- Cutting jaw of a two-handed bolt cutter. Two face each other across the centre line; 100,000 a year.
- Datum: the centre line, level with the jaw pivots. x runs outward, y toward the handles.
- Pivot: a 7.9 mm bolt at (14.5, 0), between straps 6.1 mm apart that cover y = -11 to 11.
- Tail: a 7.9 mm bolt at (20, 52.5), in a slot 6.2 mm wide. Room ends 7 mm behind this bolt's centre.
- A 5.9 mm roller stands at the datum, half in each jaw, and keeps the two in step.
- The edge lies on the centre line, with at least 17 mm of it clear of the straps.
- It cuts steel of 800 MPa, with 10 kN at y = -15 and 2.9 kN at the tail.
- The jaw rocks 14° to open, its tail moving inward.
- Used outdoors, lightly oiled.

The edge must be hard and the body must not snap, so I take 42CrMo4, drop forged and tempered to 35 HRC, and induction harden only the edge, to 56 HRC.

The pivot section is the weakest. It carries 10 kN × 15 mm = 150 N·m on 6 mm of thickness, less the bore and the roller notch, which gives about 360 MPa. Steel at 35 HRC has about 1,100 MPa.

The jaw is symmetrical about mid-thickness, so the same piece, turned over, serves the other side. The edge runs from y = -30 to -10. Its bevels enclose 60° and end in a flat 0.4 mm wide, which is less easily chipped than a sharp point.

Behind the edge the inner side eases back to 0.5 mm, then slopes to 2.4 mm at y = 10, where the forged hollow takes over. Without that slope the jaws would collide there on opening. The recesses in nose and tail are shallow with sloping sides, so the forging leaves its die.

The model, in FreeCAD:

```python
"""Jaw."""

from math import acos, atan2, copysign, cos, hypot, pi, radians, sin, tan

import FreeCAD as App
import Part
from FreeCAD import Vector

PIVOT_X = 14.5
TAIL_X, TAIL_Y = 20, 52.5
PIVOT_D, PLAY = 8, 0.1  # bores of the jaw's two pivots, and their play on the bolts
BEARS = PLAY / 2  # a bore lies so far off its pin, which bears as in a cut: the edges close with the play taken up
DRAFT = 6
JAW_T, JAW_STOCK, EYE_R = 6, 0.3, 6.8
JAW_BORES = [(PIVOT_X + BEARS, 0), (TAIL_X - BEARS, TAIL_Y)]
JAW = [(0.7, -27.3, 2.7), (-4.5, -1, 29), (26, 43.5, -3), (TAIL_X, TAIL_Y, EYE_R), (0.5, 12.5, -3), (0.7, 6.5, 2.7)]
TAIL_RECESS, TAIL_RECESS_DEPTH = [(10.5, 15.5, 1.5), (18.5, 15.5, 1.5), (17.8, 41, 1), (15.5, 41, 1)], 0.6
NOSE_RECESS, NOSE_RECESS_DEPTH = [(10.3, -24.5, 2), (14, -29, 2), (28, -16, 2), (12.3, -16, 2), (10.3, -18, 2)], 0.8
TIP_Y, EDGE_END, BEVEL = -30, -10, 30
EDGE_GAP, LAND, LIP = 0.02, 0.4, 1.4  # between the closed edges, their flat, and the edge as forged
APEX_X = (EDGE_GAP - LAND / tan(radians(BEVEL))) / 2
ROLLER_D = 6
JAW_INSIDE = [(EDGE_GAP / 2, TIP_Y - 2), (EDGE_GAP / 2, EDGE_END), (0.5, -3), (0.5, 3), (3.2, 13)]  # relieved for rocking

ORIGIN, Z = Vector(0, 0, 0), Vector(0, 0, 1)


def outline(arcs, z):
    """The outline of a row of arcs and their common tangents, counter-clockwise."""
    following = arcs[1:] + arcs[:1]
    angles = [
        atan2(y1 - y0, x1 - x0) - acos((r0 - r1) / hypot(x1 - x0, y1 - y0))
        for (x0, y0, r0), (x1, y1, r1) in zip(arcs, following)
    ]
    edges = []
    for i, ((x0, y0, r0), (x1, y1, r1)) in enumerate(zip(arcs, following)):
        start, end = angles[i - 1], angles[i]
        turn = (end - start) % copysign(2 * pi, r0)  # a negative radius turns clockwise
        p0, p1, p2 = [Vector(x0 + r0 * cos(a), y0 + r0 * sin(a), z) for a in (start, start + turn / 2, end)]
        p3 = Vector(x1 + r1 * cos(end), y1 + r1 * sin(end), z)
        edges += [Part.Arc(p0, p1, p2).toShape(), Part.LineSegment(p2, p3).toShape()]
    return Part.Wire(edges)


def drafted(arcs, height, taper):
    """A solid over an outline, narrowing upwards by the taper."""
    inset = height * tan(radians(taper))
    top = [(x, y, r - inset) for x, y, r in arcs]
    return Part.makeLoft([outline(arcs, 0), outline(top, height)], True, True)


def pad(arcs, height, edge):
    """What one forging die forms above the parting: drafted sides and a rounded top edge."""
    solid = drafted(arcs, height, DRAFT)
    top = max(solid.Faces, key=lambda face: face.CenterOfMass.z)
    return solid.makeFillet(edge, top.Edges)


def recess(arcs, floor, slope, corner):
    """The room of a forged recess: sloping walls and a rounded floor."""
    room = drafted(arcs, 5, -slope)
    bottom = min(room.Faces, key=lambda face: face.CenterOfMass.z)
    return room.makeFillet(corner, bottom.Edges).translated(Vector(0, 0, floor))


def bevel(stock, floor):
    """The section of the room over a bevel, at the rear end of the edge."""
    foot = APEX_X + (floor - stock) / tan(radians(BEVEL))
    points = [(-3, floor), (foot, floor), (foot + JAW_T / tan(radians(BEVEL)), floor + JAW_T), (-3, floor + JAW_T)]
    return Part.Face(Part.makePolygon([Vector(x, EDGE_END, z) for x, z in points + points[:1]]))


def both_sides(half):
    """A half above the parting, joined with its mirror image below."""
    return half.fuse(half.mirror(ORIGIN, Z)).removeSplitter()


def jaw_forging():
    half = (
        pad(JAW, JAW_T / 2 + JAW_STOCK, edge=1.5)
        .cut(recess(TAIL_RECESS, JAW_T / 2 - TAIL_RECESS_DEPTH, slope=35, corner=0.8))
        .cut(recess(NOSE_RECESS, JAW_T / 2 - NOSE_RECESS_DEPTH, slope=45, corner=1.5))
        .cut(bevel(JAW_STOCK, LIP / 2).extrude(ALONG_EDGE))
        .cut(bevel(JAW_STOCK, LIP / 2).revolve(Vector(-3, EDGE_END, 0), Z, 90))  # run-out under the strap
    )
    return both_sides(half)


def through(x, y, diameter):
    """A round bar through the whole thickness."""
    bar = Part.makeCylinder(diameter / 2, 2 * JAW_T, Vector(x, y, -JAW_T))
    return bar.rotated(Vector(x, y, 0), Z, 180)  # seam to the rear, off the roller's seat


ALONG_EDGE = Vector(0, TIP_Y - 2 - EDGE_END, 0)

inside_points = JAW_INSIDE + [(-5, JAW_INSIDE[-1][1]), (-5, JAW_INSIDE[0][1])]
inside = (
    Part.Face(Part.makePolygon([Vector(x, y, -JAW_T) for x, y in inside_points + inside_points[:1]]))
    .extrude(Vector(0, 0, 2 * JAW_T))
    .fuse(through(0, 0, ROLLER_D))
)
ground = both_sides(bevel(0, 0).extrude(ALONG_EDGE))  # ground bevels

result = (
    jaw_forging()
    .common(Part.makeBox(200, 200, JAW_T, Vector(-100, -100, -JAW_T / 2)))
    .cut(inside)
    .cut(ground)
)
for x, y in JAW_BORES:
    result = result.cut(through(x, y, PIVOT_D))
result = result.removeSplitter()
Part.show(result)
```
